A ball bearing presses on the slack run of a roller chain and keeps it tight. It needs a post to stand on. The bearing has a 25 mm bore, is 52 mm outside and 18 mm wide, and its inner ring is 33 mm across.

Take the top face of the tensioner's arm as datum. The bearing's lower face must be 14 mm above it, to meet the chain. The arm has an M8 thread on the bearing's axis. A bolt comes down from above through a 32 mm washer and must clamp the inner ring while the outer ring turns freely.

Should the chain ever pull on this side, its 1.44 kN bends 15 degrees each way from straight over the bearing. There is chain grease and flour dust. 300 a year.

With the chain pulling on the wrong side, the post takes 2 × 1,440 × sin 15° = 745 N sideways. That is small for a solid post clamped by an M8 bolt, so ease of making decides: one turned piece in free-cutting steel 11SMnPb30, drilled through and parted off, then zinc plated against damp flour.

The lower part is 32 mm across and 14 mm high. That gives a broad foot on the arm, and it stays just inside the 33 mm inner ring, so it can't rub the outer one. Above it a 24.98 mm journal lets the bearing slide on by hand. The journal stops 0.5 mm short of the bearing's top face, so the washer presses on the ring and not on the post. The through hole is 9 mm, free of the M8 bolt.

The part in CadQuery (millimetres):

```python
"""Idler post."""

import cadquery as cq

PLATE = 8
HEAD_Z = 739
FLOOR_Z = HEAD_Z + PLATE
BORE = 25
BEARING_W = 18
SLIP = BORE - 0.02
SHOULDER_D = 32
END_GAP = 0.5
IDLER_Z = 771
ARM_T = 10


def turned(*corners):
    """Revolves an outline of (diameter, height) about z."""
    outline = cq.Workplane("XZ").polyline([(d / 2, z) for d, z in corners]).close()
    return outline.revolve(360, (0, 0, 0), (0, 1, 0))


shoulder = IDLER_Z - FLOOR_Z - ARM_T
top = shoulder + BEARING_W - END_GAP
post = turned((9, 0), (SHOULDER_D - 1, 0), (SHOULDER_D, 0.5), (SHOULDER_D, shoulder), (SLIP, shoulder), (SLIP, top - 0.5), (SLIP - 1, top), (9, top))

result = post
```
